A robot's rear caster hangs behind the end of a swing arm, and this part joins the two. All sizes are in mm from the caster's swivel axis, x rearward.
- The arm is 20 wide. Its flat top ends at x −39 and has M8 threads on its centreline at x −91 and −55.
- The caster's top plate, 72 × 80, lies level with the arm's top. Its four M8 screws come up from below at x ±26, y ±30, through 5 of steel.
- The floor contact trails the swivel by 22 in any direction and pushes up with 1,000 N at worst.
- A chassis plate passes 40 above the arm's top, but only 11 above the caster's top plate when the arm has rocked fully up. A steel bar stands 65 to one side.
- Indoor use; 200 a year.

The caster pushes up behind the arm's end, so the part is a short cantilever held down by two screws. The worst bending is at the rear screw: 1,000 N × (55 + 22) mm = 77 N m. A 10 mm plate of S235 is about 69 mm wide there. Less the countersink, that gives roughly 83 MPa, about a third of yield.

It lies on top of the arm, so its underside meets both the arm and the caster's plate, and a flat part does the job. I cut it by laser, then tap and countersink it in a jig. The outline narrows from 84 mm over the caster to about 30 at the front, where only the arm lies below.

The caster's screws thread straight into the plate, which gives M8 eight turns and needs no nuts. The arm's screws are countersunk, so their heads stay flush. With the arm rocked fully up, the 10 mm still leaves 1 below the chassis plate.

The model, in CadQuery:

```python
"""Caster pad. It lies on the swing arm's rear end, its origin on the caster's swivel."""

import cadquery as cq


def both(size, middle=0):
    return (middle - size, middle + size)


CLEARANCE = {2.5: 2.9, 3: 3.4, 4: 4.5, 5: 5.5, 6: 6.6, 8: 9, 10: 11}
SUNK_HEAD = 2.24  # ISO 10642, times the thread
CASTER_X = (-260, 225)
CASTER_HOLES = (both(26), both(30))
PAD_T, PAD_SCREWS = 10, (134, 170)


def grid(xs, ys):
    return [(x, y) for x in xs for y in ys]


def pad_screws():
    return grid([x - CASTER_X[1] for x in PAD_SCREWS], [0])


half = [(PAD_SCREWS[0] - 12 - CASTER_X[1], -15), (-36, -42), (38, -42)]
pad = (
    cq.Workplane("XY")
    .polyline(half + [(x, -y) for x, y in half[::-1]])
    .close()
    .extrude(PAD_T)
    .edges("|Z").edges("not <X").fillet(10)
    .edges("|Z").edges("<X").fillet(6)
)
pad = (
    pad.faces(">Z").workplane(origin=(0, 0, 0))
    .pushPoints(grid(*CASTER_HOLES))
    .hole(8)
)
pad = (
    pad.faces(">Z").workplane(origin=(0, 0, 0))
    .pushPoints(pad_screws())
    .cskHole(CLEARANCE[8], SUNK_HEAD * 8, 90)
)

result = pad
```
